Design the piece that ties two upright glass panes together near the top of a machine guard. The panes meet at 90° and no post stands behind them.

- Datum: the corner where the panes' outer faces would meet. One pane runs right to it; the other stops 4 mm short of the first one's inner face.
- Each pane is 8 mm thick and has one hole, 36 mm from the datum corner, both at the same height. An M8 screw passes each into a round nut inside.
- A soft pad, 28 mm across and 1 mm thick, lies between glass and clamp at each hole. The clamp must cover it fully.
- A person may lean on the guard: 500 N square to one pane at its hole.
- Handled and seen by visitors; no sharp edges.
- Three corners per machine, 36 pieces a year.

The shape asked for is an angle, so it is sawn from standard aluminium angle, 76.2 x 76.2 x 9.525 mm. Such angle has a fillet of about 8 mm in its root, which would reach nearly 2 mm into the corner of the glass. The root is therefore milled out to a radius of 1 mm at most, and two holes are added.

A 36 mm length covers the 28 mm pad with 4 mm to spare above and below. The inside faces stand 1 mm off the glass, on the pads. The 9 mm holes therefore lie 37 mm from those faces. Each leg runs on 29.7 mm past its hole, well beyond the pad.

A 500 N push at one hole bends the angle at its root: 500 x 37 / (36 x 9.525² / 6) = 34 MPa, far below the alloy's yield of about 276 MPa.

Tumbling breaks the sawn edges before powder coating.

The part in build123d (millimetres):

```python
"""Corner clamp. The origin is where its inside faces meet, at the holes' height; the datum corner lies at x = 1, y = 1, and the panes run from there along +x and +y."""

import functools
from dataclasses import dataclass
from build123d import *

PITCH = {3: 0.5, 4: 0.7, 5: 0.8, 6: 1, 8: 1.25, 10: 1.5, 12: 1.75, 20: 2.5}  # ISO 261
CLEAR = {3: 3.4, 4: 4.5, 5: 5.5, 6: 6.6, 8: 9, 10: 11, 12: 13.5}  # ISO 273, medium
COUNTERBORE = {3: 6.5, 8: 15, 10: 18}
CAP_HEAD = {3: 5.5, 4: 7, 5: 8.5, 6: 10, 8: 13, 10: 16, 12: 18}  # ISO 4762
CAP_KEY = {3: 2.5, 4: 3, 5: 4, 6: 5, 8: 6, 10: 8, 12: 10}
BUTTON_HEAD = {3: 5.7, 4: 7.6, 5: 9.5, 6: 10.5, 8: 14}  # ISO 7380
SUNK_HEAD = {4: 9, 5: 11.2, 6: 13.4, 8: 17.9}  # ISO 10642
SMALL_KEY = {3: 2, 4: 2.5, 5: 3, 6: 4, 8: 5}
CAP = "ISO4762"
BUTTON = "ISO7380"
ONE_WAY = "one-way security screw"
HIGH = (Align.CENTER, Align.CENTER, Align.MAX)
UP = (0, 0, 1)
LEFT = (-1, 0, 0)
FRONT = (0, -1, 0)
BACK = (0, 1, 0)
BOTH = (-1, 1)


def at(x, y, z, way=UP):
    """A place whose z points along way."""
    return Plane((x, y, z), z_dir=way).location


def within(frames, places):
    """The places, repeated in each frame."""
    return [frame * place for frame in frames for place in places]


def seen_from(frame, places):
    return [frame.inverse() * place for place in places]


def outline(plane, *corners):
    """A face through corners (u, v). A third number rounds the corner, or chamfers it if negative."""
    with BuildSketch(plane) as sketch:
        Polygon(*[corner[:2] for corner in corners], align=None)
        for u, v, size in [corner for corner in corners if len(corner) > 2]:
            vertex = sketch.vertices().sort_by_distance((u, v, 0))[0]
            fillet(vertex, size) if size > 0 else chamfer(vertex, -size)
    return sketch.sketch


def half_section(*corners):
    """The half section of a round piece, from corners (diameter, z), to revolve about z."""
    return outline(Plane.XZ, *[(corner[0] / 2, *corner[1:]) for corner in corners])


def bore(places, d, depth, start=0):
    """Holes along -z of each place, from start below it."""
    with Locations(*[place * Pos(0, 0, -start) for place in places]):
        Cylinder(d / 2, depth, align=HIGH, mode=Mode.SUBTRACT)


@dataclass
class Screws:
    """A set of like screws; each place is the middle of the face that bears on the work."""

    standard: str
    d: int
    length: int
    places: list

    part = property(lambda self: make_screw(self.standard, self.d, self.length))

    def passing(self, frame, depth, start=0):
        """Clearance holes in the piece that stands at frame."""
        bore(seen_from(frame, self.places), CLEAR[self.d], depth, start)

    def tapped(self, frame, start, depth):
        bore(seen_from(frame, self.places), self.d, depth, start)

    def countersunk(self, frame, depth):
        with Locations(*seen_from(frame, self.places)):
            CounterSinkHole(CLEAR[self.d] / 2, SUNK_HEAD[self.d] / 2, depth, 90)

    def counterbored(self, frame, depth):
        self.passing(frame, depth)
        bore(seen_from(frame, self.places), COUNTERBORE[self.d], self.d + 1, -self.d - 1)

    def threads(self, frame, start, depth, some=slice(None)):
        """The tapped holes of a bought unit that stands at frame."""
        return [thread(place, self.d, start, depth) for place in seen_from(frame, self.places[some])]


def thread(place, d, start, depth, male=False, pitch=None):
    ends = [[round(v, 3) for v in (place * Pos(0, 0, -z)).position] for z in (start, start + depth)]
    return {"male": male, "d": d, "pitch": pitch or PITCH[d], "from": ends[0], "to": ends[1]}


@functools.cache
def make_screw(standard, d, length):
    shank = [(0, -length), (d, -length, -0.1 * d)]
    if standard == CAP:
        top, key, head = d, CAP_KEY[d], [(d, 0), (CAP_HEAD[d], 0), (CAP_HEAD[d], d, -0.1 * d)]
    elif standard in (BUTTON, ONE_WAY):
        top, key, head = 0.55 * d, SMALL_KEY[d], [(d, 0), (BUTTON_HEAD[d], 0), (BUTTON_HEAD[d], 0.1 * d), (1.4 * d, 0.4 * d), (0.85 * d, 0.55 * d)]
    else:
        top, key, head = 0, SMALL_KEY[d], [(d, (d - SUNK_HEAD[d]) / 2), (SUNK_HEAD[d], 0)]
    with BuildPart() as screw:
        revolve(half_section(*shank, *head, (0, top)), Axis.Z)
        with BuildSketch(Plane.XY.offset(top)):
            if standard == ONE_WAY:
                Rectangle(2 * d, 0.2 * d)
            else:
                RegularPolygon(key / 2, 6, major_radius=False)
        extrude(amount=-0.45 * d, mode=Mode.SUBTRACT)
    return screw.part


GUARD_W = 1940
GUARD_D = 1890
GLASS, PAD, SEAM = 8, 1, 4  # pane, the soft pad on each side of it, gap between panes
FRAME_Y = GUARD_D / 2 - GLASS - PAD
CLAMP_Z = 1865
CLAMP_H = 36
CLAMP_T = 9.525
CLAMP_LEG = 76.2
SEAM_HOLE, CORNER_HOLE = 54, 36  # from the seam's middle, from the guard's corner
POST = 50.8
POST_YS = (SEAM / 2 + POST / 2, FRAME_Y - POST / 2)
HANDLE_Z = 1145
SIDES = [Rot(0, 0, 90 * k) * Pos(0, -(GUARD_D, GUARD_W)[k % 2] / 2, 0) for k in range(4)]  # front, right, rear, left; -y looks out
SEAM_CLAMPS_AT = [SIDES[k] * Pos(0, -PAD, CLAMP_Z) * Rot(90, 0, 0) for k in (0, 2, 3)]
CORNER_CLAMPS_AT = [SIDES[k] * Pos(-(GUARD_W, GUARD_D)[k % 2] / 2 - PAD, -PAD, CLAMP_Z) for k in (0, 1, 3)]
POST_POINT = at(GUARD_W / 2 - CORNER_HOLE, GUARD_D / 2, CLAMP_Z, BACK)  # where a screw passes the rear pane into the hinge post
POST_CLAMPS_AT = [*[SIDES[1] * Pos(0, -PAD, z) * Rot(90, 0, 0) for z in (CLAMP_Z, HANDLE_Z)], Pos(POST_POINT.position + Vector(-POST_YS[0], PAD)) * Rot(-90, 0, 0)]
CLAMP_POINTS = [
    *within(SEAM_CLAMPS_AT, [Pos(u * SEAM_HOLE, 0, -PAD) for u in BOTH]),
    *within(CORNER_CLAMPS_AT, [at(CORNER_HOLE + PAD, PAD, 0, FRONT), at(PAD, CORNER_HOLE + PAD, 0, LEFT)]),
    *within(POST_CLAMPS_AT, [Pos(-SEAM_HOLE, 0, -PAD)]),
]


def lifted(places, by):
    return [place * Pos(0, 0, by) for place in places]


CLAMP_SCREWS = Screws(BUTTON, 8, 30, lifted(CLAMP_POINTS, PAD + CLAMP_T))


def angle_section(plane, leg, wall, corner=0):
    return outline(plane, (corner, corner), (corner + leg, corner), (corner + leg, corner + wall), (corner + wall, corner + wall), (corner + wall, corner + leg), (corner, corner + leg))


with BuildPart() as clamp:
    extrude(angle_section(Plane.XY, CLAMP_LEG, CLAMP_T, -CLAMP_T), amount=CLAMP_H / 2, both=True)
    CLAMP_SCREWS.passing(CORNER_CLAMPS_AT[0], CLAMP_T)

result = clamp.part
```
